Four of these gears run in the middle stage of a mower's wheel gearbox, which makes 480,000 a year.

- Each turns on a hardened steel pin, 3 mm in diameter, 7.5 mm from the gearbox axis. The four pins are 90° apart.
- It meshes with a steel sun of 12 teeth, profile shift +0.3, tip diameter 7.3 mm, and a fixed steel ring of 48 teeth, shift -0.15, tip diameter 23.1 mm. Both are module 0.5 with a 20° pressure angle, on the gearbox axis.
- Carrier plates on both sides stand 5.9 mm apart.
- At the peak the pin pushes with 33 N, and each mesh carries 17 N.
- It turns at about 470 rpm on its pin, both ways, in grease, for 2,000 hours.
- Assembly should not have to check which way round it goes.
- Low cost matters more than low weight.

Seventeen newtons on a tooth is within reach of plastic, and moulding is the cheapest way to nearly half a million gears. I choose acetal, which runs well on steel in grease.

Between 12 and 48 teeth the plain planet has 18. I take 17 and shift the profile outward by 0.26, which makes the tooth 0.92 mm thick at the base circle. Below it each gap is one full radius. With a 5.5 mm face, bending is 6 × 17 × 0.86 / (5.5 × 0.92²) = 19 MPa, well under acetal's strength. Wear over 2,000 hours is still to be tested.

The tip diameter is 9.7 mm. Neighbouring centres are 10.6 mm apart, so the tips pass with 0.9 mm to spare. The width leaves 0.2 mm to each plate. The bore is 3.2 mm. Teeth and bore have a lead-in at both ends, so the gear can go in either way round.

CAD program (build123d, mm):

```python
"""Second planet."""

from math import acos, cos, degrees, pi, radians, sin, tan
from build123d import *

LEAD_IN, LEAD_IN_LAND = 0.3, 0.15
MODULE, PRESSURE_ANGLE, BACKLASH = 0.5, 20, 0.03
PLANET_TEETH = 17
PLANET_SHIFT = 0.26
PLANET_TIP_D = 9.7
TOOTH_DEPTH = 2.25 * MODULE
PLANET_W = (4, 5.5, 7)
PLANET_BORES = (3.2, 3.2, 3.05)


def polar(r, angle):
    return r * cos(radians(angle)), r * sin(radians(angle))


def half_section(points):
    """A closed (radius, z) outline, to be revolved about Z."""
    with BuildSketch(Plane.XZ) as section:
        Polygon(*points, align=None)
    return section.sketch


def lead_in(r, z, side, way):
    """What a lead-in takes off the edge at radius r of the face at z, to be revolved. side: 1 on an outside edge, -1 in a bore;
    way: 1 if the piece lies above that face. It ends in a flat."""
    land_r, low_z = r - side * LEAD_IN_LAND, z + way * LEAD_IN
    return half_section([(land_r - side * LEAD_IN, z), (r + side * LEAD_IN, z), (r + side * LEAD_IN, low_z), (land_r, low_z)])


def gear_outline(teeth, shift, thinned, root_r, foot_r, head_r, tip_r):
    """Involute teeth, the first on +X. Each flank is an arc through three points of the involute, from foot_r to head_r;
    one arc through root_r joins two feet, and one through tip_r two heads."""
    pitch_r, pressure, step = MODULE * teeth / 2, radians(PRESSURE_ANGLE), 360 / teeth
    thickness = MODULE * (pi / 2 + 2 * shift * tan(pressure)) - thinned

    def flank(r, middle, side):
        roll = acos(min(base_radius(teeth) / r, 1))
        return polar(r, middle + side * degrees(thickness / (2 * pitch_r) + tan(pressure) - pressure - tan(roll) + roll))

    edges = []
    for middle in (k * step for k in range(teeth)):
        for side in (-1, 1):
            edges.append(Edge.make_three_point_arc(*(flank(r, middle, side) for r in (foot_r, (foot_r + head_r) / 2, head_r))))
        edges.append(Edge.make_three_point_arc(flank(head_r, middle, -1), polar(tip_r, middle), flank(head_r, middle, 1)))
        edges.append(Edge.make_three_point_arc(flank(foot_r, middle, 1), polar(root_r, middle + step / 2), flank(foot_r, middle + step, -1)))
    return Face(Wire(edges))


def base_radius(teeth):
    return MODULE * teeth / 2 * cos(radians(PRESSURE_ANGLE))


def spur_outline(teeth, shift, tip_d):
    """Below the base circle, each gap is one full radius."""
    return gear_outline(teeth, shift, BACKLASH, tip_d / 2 - TOOTH_DEPTH, base_radius(teeth), tip_d / 2, tip_d / 2)


def planet_outline():
    return spur_outline(PLANET_TEETH, PLANET_SHIFT, PLANET_TIP_D)


stage = 1

width, bore_r = PLANET_W[stage], PLANET_BORES[stage] / 2
with BuildPart() as wheel:
    extrude(planet_outline(), width, dir=(0, 0, 1))
    Hole(bore_r)
    chamfer([e for e in wheel.edges(Select.LAST) if e.is_closed], LEAD_IN)
    for z, way in ((0, 1), (width, -1)):
        revolve(lead_in(PLANET_TIP_D / 2, z, 1, way), Axis.Z, mode=Mode.SUBTRACT)

result = wheel.part
```
